We need the leg for a low side table, 800 a year, four to a table. One pattern should serve every corner.

Datum: the vertical line where the middle planes of two rails cross at right angles, starting at the floor. The table's surface is at 450 mm, flush with the leg and rails.

- Rail shoulders bear on the leg 15 mm from the line.
- Each rail has a glued tenon, 7.9 mm thick and 27.9 mm high with rounded top and bottom, centred at 426 mm height and 5 mm outboard of the rail's middle plane.
- Tenon tips are mitred to each other. They reach 23.5 mm past the shoulder on the outer cheek and 15.5 mm on the inner.
- At the rear legs, the table top's notch stands 15.5 mm from the line and should show a 0.5 mm gap.

There are no stretchers. A knock puts 100 N sideways on the leg, 20 mm above the floor. It stands in heated rooms among dark 1960s furniture, and owners refresh the surface themselves.

The knock decides this part: at the lower end of the joint, 412 mm up, it makes 100 N x 392 mm = 39 Nm.

I use solid rosewood, which is dark right through, so knocks do not show pale, and finish it with oil. The shoulders fix a half-width of 15 mm; making the leg 30 mm square leaves 6 mm of wood outside the mortises. Just below the mortises the section modulus is 4,500 mm³ and the stress 9 MPa; higher up, the glued tenons fill the space cut away.

The mortises are 8 x 28 mm with the cutter's round ends, and leave 10 mm of wood above them. Each is 24 mm deep and ends flush with the outer wall of the other, so the longer cheek has half a millimetre to spare and the shoulders close. The two mirror each other about the diagonal, so turning the leg suits it to any corner.

It is sawn from planed stock with edges rounded to 1.5 mm. Both ends get a 1 mm chamfer, which keeps the foot from splintering when the table is dragged.

CAD program (FreeCAD, mm):

```python
"""Leg. Stands on its origin; the mortises face +x and +y."""

import FreeCAD as App
import Part
from FreeCAD import Vector

HEIGHT = 450
LEG, LEG_R, LEG_CHAMFER = 30, 1.5, 1
MORTISE_W, MORTISE_H = 8, 28
MORTISE_DROP = 24  # top of the frame to the middle of the mortise
OUTBOARD = 5  # the joint lies this far outside the middle of leg and rail, which lengthens the tenon
MORTISE_DEPTH = (LEG + MORTISE_W) / 2 + OUTBOARD  # ends flush with the outer wall of the other mortise

leg = Part.makeBox(LEG, LEG, HEIGHT, Vector(-LEG / 2, -LEG / 2, 0))
leg = leg.makeFillet(LEG_R, [e for e in leg.Edges if e.BoundBox.ZLength > 1])
leg = leg.makeChamfer(LEG_CHAMFER, [e for e in leg.Edges if e.BoundBox.ZLength < 1])

z = HEIGHT - MORTISE_DROP
x = LEG / 2
y1, y2 = -OUTBOARD - MORTISE_W / 2, -OUTBOARD + MORTISE_W / 2
z1, z2 = z - (MORTISE_H - MORTISE_W) / 2, z + (MORTISE_H - MORTISE_W) / 2
slot = Part.Wire([
    Part.LineSegment(Vector(x, y2, z1), Vector(x, y2, z2)).toShape(),
    Part.Arc(Vector(x, y2, z2), Vector(x, -OUTBOARD, z + MORTISE_H / 2), Vector(x, y1, z2)).toShape(),
    Part.LineSegment(Vector(x, y1, z2), Vector(x, y1, z1)).toShape(),
    Part.Arc(Vector(x, y1, z1), Vector(x, -OUTBOARD, z - MORTISE_H / 2), Vector(x, y2, z1)).toShape(),
])
mortise_x = Part.Face(slot).extrude(Vector(-MORTISE_DEPTH, 0, 0))
mortise_y = mortise_x.mirror(Vector(0, 0, 0), Vector(1, -1, 0))  # swaps x and y

result = leg.cut(mortise_x).cut(mortise_y).removeSplitter()
Part.show(result)
```
